At a quadcopter's tail, a mast holds the control antenna away from batteries and power leads. All positions are from the middle of its foot, y backward and z up, in mm.

- The foot stands on a 3 mm plate. Four M3x8 screws come up through it at x = ±13, y = ±7.
- The antenna's head has a stem 7.2 wide. An M2x16 screw and nut cross it at y = 159, z = 109.
- Power leads and sockets fill the space above the foot from z = 25 upward, back to y = 15.
- A 1.8 mm antenna cable climbs from the foot to the head and should be shielded from knocks. It is held by two cable ties, 3 wide, which must not slide down.
- Head and antenna weigh under 15 g and shake at up to 3 g.
- It must not shade a 915 MHz radio.

Yearly number: 2,000.

Metal would disturb the antenna, so the mast is moulded in glass-filled nylon, which is stiff enough for a light head at the end of a long lean. It leaves the foot low, passing under the power leads, and then climbs at about 45 degrees to the screw.

The section is a channel, some 12.5 wide with 3 mm walls and open at the back. The cable lies inside, and small cross ribs stiffen it. At the top the channel runs out as a fork, whose sides take the stem between them; the M2 screw passes through 2.3 holes.

Across the front run rounded ridges, with two flats 4 long between them. Each flat seats a 3 mm tie and keeps it from sliding.

The foot is 36 x 26 x 3. Its four bosses are 9.5 high and hold threaded inserts, since screws straight into nylon would wear out. The flanks taper toward the front by 1 degree a side.

CAD program (CadQuery, mm):

```python
"""Mast. Rounded ribs across its front keep the ties in place; the fork at its top takes the head."""

import math
import cadquery as cq

SIDES = (1, -1)
M2_CLEAR = 2.3
DRAFT, SEAT_DRAFT = 1, 0.7
WINDOW_CORNER = 3
MAST_WIDE = 12.5
MAST_DEEP = 12
MAST_SLOPE = 42
MAST_FOOT, MAST_BOSS, MAST_WALL, MAST_RIB = (36, 26, 3), (8.4, 9.5), 3, 1.6
MAST_SCREWS = [(sx * 13, sy * 7) for sx in SIDES for sy in SIDES]
MAST_TIES, TIE_SEAT = [(95.5, 81), (127, 102.5)], 4
MAST_FRONT = [[(-12, 0, 0), (-11, 13, 4), (19, 22, 40), (47, 37, 40), (68.5, 56.5, 2), (69.5, 59.3, 1.2), (71.5, 60, 2), (75, 67, 4), (75.5, 69.5, 1.2), (77.5, 70.2, 2), (83.5, 78, 2), (85.5, 79, 1.5),
               (86.2, 81, 1.2), (87.6, 81.8, 1), (88, 84.6, 0.7)],
              [(93.3, 89, 1), (97, 90, 2), (98, 91.3, 1.5), (100, 91.8, 2), (107.5, 99, 2), (116, 101.5, 4), (119, 104.5, 2), (119.5, 106.1, 0.7)],
              [(124.8, 110.4, 1), (128.5, 111, 2), (129.5, 112.3, 1.5), (131.5, 112.8, 2), (138.5, 120, 7), (148, 118.7, 12), (165.5, 110.5, 4)]]
MAST_BACK = [[(13, 0, 0), (27, 3, 20), (57, 23, 40), (88, 59, 40)], [(111.5, 85, 1), (116, 84, 2)], [(141, 107, 6), (153, 102.5, 4), (162, 103.5, 4)]]
MAST_CHANNEL = [(-9, -1), (-8.3, 10.7), (20, 19.3), (48.5, 34.5), (72, 56), (79, 68), (91, 81), (109, 96.3), (117.5, 99), (131, 109), (136, 111), (136.5, 125), (170, 125), (170, -1)]
MAST_RIBS = [(12, 3), (36, 17), (58, 32), (78, 55)]  # y, lower edge
DISH_AT, DISH_SLOPE, DISH_D, DISH_DEEP = (103.7, 95.4), 44, 8.6, 1.2
FORK_WINDOW_AT, FORK_WINDOW, FORK_WINDOW_SLOPE = (146.5, 110), (12, 3), -20
WHIP_AT = (162, 122)
WHIP_LEAN = 27.5
HEAD_SCREW = (3.2, -12.5)
INSERT_D, INSERT_LONG = 4, 6


def turned(points, angle):
    c, s = math.cos(math.radians(angle)), math.sin(math.radians(angle))
    return [(x * c - y * s, x * s + y * c) for x, y in points]


def rise(run, angle=DRAFT):
    return run * math.tan(math.radians(angle))


def mirrored(half):
    """An outline from its half at +x."""
    return half + [(-x, y) for x, y in reversed(half)]


HEAD_PIN = [at + off for at, off in zip(WHIP_AT, turned([HEAD_SCREW], -WHIP_LEAN)[0])]


def mast_edge(runs, side):
    """The corners of the front (1) or the back (-1), with a flat seat for each tie."""
    seats = [[(y + u, z + v, 0) for u, v in turned([(s * TIE_SEAT / 2, side * MAST_DEEP / 2) for s in (-1, 1)], MAST_SLOPE)] for y, z in MAST_TIES]
    return runs[0] + seats[0] + runs[1] + seats[1] + runs[2]


def mast_side():
    corners = mast_edge(MAST_BACK, -1) + mast_edge(MAST_FRONT, 1)[::-1]
    side = cq.Sketch().polygon([(y, z) for y, z, _ in corners + corners[:1]])
    for y, z, radius in corners:
        if radius:
            side = side.reset().vertices(cq.selectors.NearestToPointSelector((y, z, 0))).fillet(radius)
    return side.reset()


def mast_flanks(wide):
    """A long wedge, so wide on the mast's middle line, that narrows toward the front."""
    reach = 4 * MAST_DEEP
    along = (0, *turned([(1, 0)], MAST_SLOPE)[0])
    return (
        cq.Workplane(cq.Plane(origin=(0, *MAST_TIES[0]), xDir=(1, 0, 0), normal=along))
        .polyline(mirrored([(wide / 2 + rise(y), y) for y in (-reach, reach)]))
        .close()
        .extrude(WHIP_AT[0], both=True)
    )


def mast_channel():
    """Open to the back, ribbed, and the way of the coax; at the top it runs out as the fork"""
    channel = (
        cq.Workplane("YZ")
        .polyline(MAST_CHANNEL)
        .close()
        .extrude(MAST_WIDE, both=True)
        .intersect(mast_flanks(MAST_WIDE - 2 * MAST_WALL))
    )
    outline = mirrored([(MAST_RIB / 2 + rise(z, SEAT_DRAFT), z) for z in (0, 2 * MAST_DEEP)])
    for y, z in MAST_RIBS:
        rib = cq.Workplane("YZ", origin=(0, y, z)).polyline(outline).close().extrude(MAST_WIDE, both=True)
        channel = channel.cut(rib)
    return channel


def fork_window():
    along = (0, *turned([(1, 0)], FORK_WINDOW_SLOPE)[0])
    return (
        cq.Workplane(cq.Plane(origin=(MAST_WIDE, *FORK_WINDOW_AT), xDir=along, normal=(-1, 0, 0)))
        .slot2D(*FORK_WINDOW)
        .extrude(MAST_WIDE - 1, taper=DRAFT)
    )


ball = (DISH_D ** 2 / 4 + DISH_DEEP ** 2) / (2 * DISH_DEEP)
ball_y, ball_z = turned([(0, ball - DISH_DEEP)], DISH_SLOPE)[0]

foot = (
    cq.Workplane("XY")
    .placeSketch(cq.Sketch().rect(*MAST_FOOT[:2]).vertices().fillet(WINDOW_CORNER).reset())
    .extrude(MAST_FOOT[2], taper=DRAFT)
)
bosses = cq.Workplane("XY").pushPoints(MAST_SCREWS).circle(MAST_BOSS[0] / 2).extrude(MAST_BOSS[1], taper=DRAFT)
inserts = cq.Workplane("XY").pushPoints(MAST_SCREWS).circle(INSERT_D / 2).extrude(INSERT_LONG + 1.5)
dish = cq.Workplane("XY").sphere(ball).translate((0, DISH_AT[0] + ball_y, DISH_AT[1] + ball_z))
head_pin = cq.Workplane("YZ", origin=(0, *HEAD_PIN)).circle(M2_CLEAR / 2).extrude(MAST_WIDE, both=True)

mast = (
    cq.Workplane("YZ")
    .placeSketch(mast_side())
    .extrude(MAST_WIDE, both=True)
    .intersect(mast_flanks(MAST_WIDE))
    .union(foot)
    .union(bosses)
    .cut(inserts)
    .cut(mast_channel())
    .cut(dish)
    .cut(fork_window())
    .cut(fork_window().mirror("YZ", (0, 0, 0)))
    .cut(head_pin)
)

result = mast
```
